- Keeps the balls of a slow slewing bearing evenly apart, in a robotic lamp's base.
- 36 steel balls of 6 mm on a 109.2 mm circle. Datum: the plane of their centres, z = 0.
- It runs between two cylindrical lands, at radius 53.2 (turning) and 56 (fixed).
- Above it the turntable's shoulder lies at z +6. Below it a stop tab passes with its top at z −4.6.
- The bearing is assembled upside down. Balls are dropped in one by one once this part is in place. The lower half of the inner race is still off then; it goes on after them and closes the bearing.
- It carries only its own weight and the push between balls, while the inner race turns at up to 60°/s.
- Dry room, no lubricant bath. Ten needed yearly.

Since the balls go in after the cage and from one side, the cage is a crown: a closed ring with fingers, and 36 pockets open toward the bottom. It is printed in PLA with the ring on the bed and the fingers up.

The wall is 1.6 mm in a 2.8 mm gap, so 0.6 mm stays free on each side. Pockets are 6.45 mm wide. At a pitch of 9.5 mm that leaves fingers of 3.1 mm.

The pocket's round end lies just over the ball, so the cage rides on the balls and touches neither race. Sideways it drifts at most (6.45 − 6) / 2 = 0.225 mm before the fingers a quarter turn away meet their balls; the lands are 0.6 mm off. About 2.3 mm of ring remains above each pocket. The part reaches from −2.4 to +5.4 mm, which leaves 0.6 mm under the shoulder and 2.2 mm over the stop tab.

The model, in FreeCAD:

```python
"""Cage. A crown that rides on the balls and keeps them apart"""

import FreeCAD as App
import Part
from FreeCAD import Vector

SLIP = 0.3  # play of a printed or laser-cut fit
BALL_D = 6
BALLS = 36
BALL_CIRCLE = 54.6
CAGE_WALL, CAGE_ABOVE, CAGE_BELOW = 1.6, 5.4, 2.4

base = Vector(0, 0, -CAGE_BELOW)
height = CAGE_BELOW + CAGE_ABOVE
cage = Part.makeCylinder(BALL_CIRCLE + CAGE_WALL / 2, height, base).cut(
    Part.makeCylinder(BALL_CIRCLE - CAGE_WALL / 2, height, base)
)

# round-topped pocket, open at the bottom of the cage
pocket_r = (BALL_D + 1.5 * SLIP) / 2
arc_z = -SLIP / 2
foot_z = arc_z - BALL_D
x = BALL_CIRCLE - CAGE_WALL
left, right = Vector(x, -pocket_r, arc_z), Vector(x, pocket_r, arc_z)
arch = Part.Arc(left, Vector(x, 0, arc_z + pocket_r), right).toShape()
legs = Part.makePolygon(
    [right, Vector(x, pocket_r, foot_z), Vector(x, -pocket_r, foot_z), left]
)
profile = Part.Face(Part.Wire([arch] + legs.Edges))
pocket = profile.extrude(Vector(2 * CAGE_WALL, 0, 0))

cage = cage.cut(
    [pocket.rotated(Vector(0, 0, 0), Vector(0, 0, 1), i * 360 / BALLS) for i in range(BALLS)]
)

result = cage
Part.show(result)
```
